This is the fixed part of a drone's brushless outrunner motor: it stands on an arm, carries the stator and holds the shaft's two bearings. Heights are in mm from the arm's top face. Four M3 screws come up through the arm on a 19 mm circle and reach 4 mm high. The stator has a 13.04 mm bore and lies from 7.8 to 16.8; its coils hang 1.5 mm below it, and three 2.2 mm wires must reach them from the side. The bearings are 5 x 11 x 5 mm, the lower one from 2.6 to 7.6 and the upper one from 11.5 to 16.5, with a 9 mm washer turning below them. The propeller pulls up with 17 N, which reaches the base through the lower bearing, and the stator's torque peaks at 0.53 N m. Build 12,000 a year, as light as possible.

Bearings and stator must share one axis, so the piece is turned from bar, and a mill then cuts the flange's four lobes and taps them.

The stator's bore and the bearings leave a tube 13 mm outside and 10.99 mm inside, a 1 mm wall. That thin wall and threads only 4 mm long call for 7075-T6. The bearing seats are 0.01 mm under size to grip the outer rings.

Between the seats a rib narrows the bore to 9.4 mm. The lower bearing pushes up against it, so the propeller's 17 N goes into metal and doesn't rely on the press fit.

The flange is 4 mm thick, all of it thread. Lobes 6.6 mm across leave 1.8 mm around each screw, and the peak torque puts 0.53 / (4 x 0.0095) = 14 N on each. A 15 mm shoulder carries the stator at 7.8 mm. This leaves 2.3 mm between flange and coils, enough for the 2.2 mm wires.

CAD program (CadQuery, mm):

```python
"""Motor base."""

import math
import cadquery as cq

MOTOR_CIRCLE = 19  # four M3

BASE_T, BASE_HUB_D, LOBE_D, SEAT_D, TUBE_D, TUBE_TOP = 4, 17, 6.6, 15, 13, 16.5
BEARING_D = 11
BEARING_W = 5
RIB_D = 9.4
BEARING_SEAT = BEARING_D - 0.01  # N7
LOWER_BEARING_Z, UPPER_BEARING_Z = 2.6, TUBE_TOP - BEARING_W
STATOR_Z = 7.8


def base_flange():
    return (
        cq.Workplane("XY")
        .circle(BASE_HUB_D / 2)
        .extrude(BASE_T)
        .polarArray(MOTOR_CIRCLE / 2, 45, 360, 4)
        .circle(LOBE_D / 2)
        .extrude(BASE_T)
        .edges("|Z")
        .filter(
            lambda e: abs(math.hypot(e.Center().x, e.Center().y) - BASE_HUB_D / 2) < 0.01
            and abs(e.Center().y) > 0.01
        )
        .fillet(2.2)
    )


seat, rib, lead = BEARING_SEAT / 2, RIB_D / 2, 0.2
stator_seat = cq.Workplane("XY").circle(SEAT_D / 2).extrude(STATOR_Z)
tube = cq.Workplane("XY").circle(TUBE_D / 2).extrude(TUBE_TOP).faces(">Z").edges().chamfer(0.3)
bore = [
    (0, 0),
    (seat + lead, 0),
    (seat, lead),
    (seat, LOWER_BEARING_Z + BEARING_W),
    (rib, LOWER_BEARING_Z + BEARING_W),
    (rib, UPPER_BEARING_Z),
    (seat, UPPER_BEARING_Z),
    (seat, TUBE_TOP - lead),
    (seat + lead, TUBE_TOP),
    (0, TUBE_TOP),
]
bore_tool = cq.Workplane("XZ").polyline(bore).close().revolve(360, (0, 0, 0), (0, 1, 0))
screw_holes = (
    cq.Workplane("XY")
    .polarArray(MOTOR_CIRCLE / 2, 45, 360, 4)
    .circle(3 / 2)
    .extrude(BASE_T)
)

result = base_flange().union(stator_seat).union(tube).cut(bore_tool).cut(screw_holes)
```
